When a vacuum interrupter breaks 25 kA, metal vapour flies off its two 68 mm contacts, and something must catch it before it coats the ceramic wall, which has a 96 mm bore. The catcher hangs, insulated from both contacts, in a copper collar of 88 mm bore and 9.5 mm height; measured from the collar's top edge, the fixed contact reaches from 6.5 to 37.5 mm above, and the open moving contact from 11.5 to 42.5 mm below. At assembly it is lowered over the moving contact and the fixed contact is then lowered into it; 3,000 a year are needed, for high vacuum.

I surround both contacts with a copper tube of 1.5 mm wall. Copper spreads the arc's heat quickly, and the oxygen-free grade gives off little gas in the vacuum.

The tube is 98 mm long and reaches about 9 mm past the back of each contact. Its ends turn in to mouths of 74 and 77 mm. That leaves little way out for vapour, yet the 68 mm contacts still pass at assembly with 3 mm or more all round.

The lower half is 87.9 mm across and slips into the collar with 0.08 mm for the braze. Above the collar the tube widens to 91.9 mm. This shoulder sits on the collar's edge and sets the height without a fixture, while 2 mm stays free to the ceramic.

With both ends turned in, a solid punch could not be drawn out again. The shield is therefore spun in two stages over a split mandrel, then tumbled to round its rims.

The part in OpenSCAD (millimetres):

```openscad
// Arc shield. Its lower end lies on z = 0; the collar's top edge comes to z = 51.5.

$fn = 180;

BRAZE = 0.08;  // a brazed spigot is so much under its socket
CAP_T = 1.5;
SHIELD_D = 88;
SHIELD_L = 98;
SHIELD_MOUTH = 74;
SHIELD_BEND = 4;
SHIELD_R = (SHIELD_D - BRAZE - CAP_T) / 2;
SHIELD_STEP = 2;  // the shoulder that sits on the copper collar
SHIELD_RAMP = [52.4, 55.4];
SHIELD_LINE = [
    [SHIELD_MOUTH / 2, CAP_T / 2],
    [SHIELD_R, CAP_T / 2],
    [SHIELD_R, SHIELD_RAMP[0]],
    [SHIELD_R + SHIELD_STEP, SHIELD_RAMP[1]],
    [SHIELD_R + SHIELD_STEP, SHIELD_L - 12],
    [SHIELD_R - 4, SHIELD_L]
];

function unit(v) = v / norm(v);
function normal(a) = [-sin(a), cos(a)];
function heading(a, b) = atan2(b[1] - a[1], b[0] - a[0]);

// The arc that rounds corner p between a and b, moved d to the left of the line.
function bend(a, p, b, r, d) =
    let (
        u = unit(p - a),
        v = unit(b - p),
        start = heading(a, p),
        turn = atan2(cross(u, v), u * v),
        side = sign(turn),
        centre = p - u * r * tan(abs(turn) / 2) + side * r * normal(start),
        steps = ceil($fn * abs(turn) / 360)
    )
    [for (i = [0 : steps]) centre + (d - side * r) * normal(start + turn * i / steps)];

// One skin of the sheet, d to the left of its middle line.
function skin(points, r, d) =
    let (n = len(points))
    concat(
        [points[0] + d * normal(heading(points[0], points[1]))],
        [for (i = [1 : n - 2]) each bend(points[i - 1], points[i], points[i + 1], r, d)],
        [points[n - 1] + d * normal(heading(points[n - 2], points[n - 1]))]
    );

function reversed(list) = [for (i = [len(list) - 1 : -1 : 0]) list[i]];

// The section of a sheet bent along this middle line, with that inner radius.
module folded(thickness, radius, points) {
    r = radius + thickness / 2;
    polygon(concat(
        skin(points, r, -thickness / 2),
        reversed(skin(points, r, thickness / 2))
    ));
}

module shield() {
    rotate_extrude()
        folded(CAP_T, SHIELD_BEND, SHIELD_LINE);
}

shield();
```
